The shoulder and wrist of a hand-set desk arm have to stay where they are left. Please design the ring that gives them their friction, the same one for both joints, 10 a year.

It sits on a 17.6 mm post between two flat plastic faces, the smaller 24 mm across. With the spring fitted, the faces are 2.9 mm apart. The spring presses with 72 N at the shoulder and 24 N at the wrist. The shoulder has to hold 0.3 N m and the wrist 0.07 N m. Motion is slow and by hand, indoors and dry. The hold should not fade as the faces wear.

Plastic on plastic slips too easily at these forces, so the ring is rubber. With a friction of about 0.6 and a mean radius of 10.75 mm, it holds 72 × 0.01075 × 0.6 = 0.46 N m at the shoulder and 0.15 N m at the wrist. Both exceed the need; the friction value should be tested on the real faces.

The ring is 24 mm outside, as wide as the smaller face, which puts the rubber as far out as it can go. The 19 mm bore clears the post by 0.7 mm all round, so the rubber does not rub on it. EPDM sheet of 3 mm is squeezed by 0.1 mm in the 2.9 mm gap and stays in full contact.

A flat ring in such small numbers is laser cut from sheet, with no die to pay for.

CAD program (FreeCAD, mm):

```python
"""Friction washer."""

import FreeCAD as App
import Part
from FreeCAD import Vector

CAP_D = 24
WASHER_BORE = 19
WASHER_THICK = 3
outside = CAP_D
bore = WASHER_BORE
thick = WASHER_THICK

washer = Part.makeCylinder(outside / 2, thick).cut(Part.makeCylinder(bore / 2, thick))

result = washer
Part.show(result)
```
